An immersion pump's motor stands above the plate that closes the tank. This part carries the motor and leaves room for the coupling between. The datum is the pump's axis at the plate's top face.

- The underside of the motor's seat ring is at 39 mm. The ring is 120 mm across, with a 54.3 mm opening.
- A shaft seal of 52 mm sits in the plate and is pressed in from above.
- A coupling of 35 mm turns inside at 2,850 rpm. Its set screws, at a height of 27 mm, must be reached with a key.
- An outlet block, 34 mm high, stands 34 mm from the axis on one side, toward -X.
- The motor weighs 10 kg. The pump's thrust pulls it down with 400 N.
- Water that passes the seal must show before it stands 10 mm deep.
- 400 a year.

Between the 52 mm seal and the outlet block at a radius of 34 mm there is room for a plain round wall. A stock tube of stainless steel 304, 60.3 × 3 mm, fits: its 54.3 mm bore clears the seal and matches the ring's opening, and its outside leaves nearly 4 mm to the block. It is sawn to 39 mm, drilled, and welded to plate and ring.

A 20 mm hole right through makes two opposite windows. Centred at 24 mm, they span the set screws' height and leave 5 mm of whole tube under the ring for its weld. Turning the shaft brings each screw to a window. Across the other way, two 5 mm holes at 7 mm let seal leakage out once it stands 4.5 mm deep. It can be seen at the hole toward +X; the other is hidden behind the outlet block. Both are at one height, so if the plate leans toward -X, even by 1°, slow leakage all leaves by the hidden hole and the need to show it is missed. The hole toward -X must be left out: with the other alone, such a lean adds 1 mm across the bore, and water stands at most 5.5 mm deep before it shows.

Strength is ample. At the windows about 420 mm² remains, so thrust and motor, 500 N together, give 1.2 MPa.

CAD program (CadQuery, mm):

```python
"""Pump lantern. A key reaches the coupling's set screws through either window; what passes the seal leaves by the drip holes, and shows only at the one toward +X."""

import cadquery as cq

SHEET = 2.5
RAIL_ZS = (249, 536.5, 902.5)
TANK_SHELF_Z = RAIL_ZS[0] + 2 * SHEET
TANK_H = 320
FOAM = 20
RIM_T = 6
LID_GASKET = 3
GASKET = 2
FLANGE_T = 8
LID_T, PUMP_T = 8, 12  # lid and pump plate keep the hanging pump's sway faster than it turns
TANK_Z = TANK_SHELF_Z + FOAM
RIM_Z = TANK_Z + TANK_H
LID_Z = RIM_Z + RIM_T + LID_GASKET
LID_TOP = LID_Z + LID_T
FLANGE_Z = LID_TOP + GASKET
PUMP_TOP = FLANGE_Z + PUMP_T
COLUMN_D = 60.3
COLUMN_T = 3
COLUMN_BORE = COLUMN_D - 2 * COLUMN_T
LANTERN_WINDOW = (20, 24)
LANTERN_DRIP = (5, 7)
MOTOR_Z = 672

lantern = (
    cq.Workplane("XY")
    .circle(COLUMN_D / 2)
    .circle(COLUMN_BORE / 2)
    .extrude(MOTOR_Z - FLANGE_T - PUMP_TOP)
)
for (d, z), plane in ((LANTERN_WINDOW, "XZ"), (LANTERN_DRIP, "YZ")):
    lantern = lantern.cut(
        cq.Workplane(plane, origin=(0, 0, z)).circle(d / 2).extrude(COLUMN_D, both=True)
    )

result = lantern
```
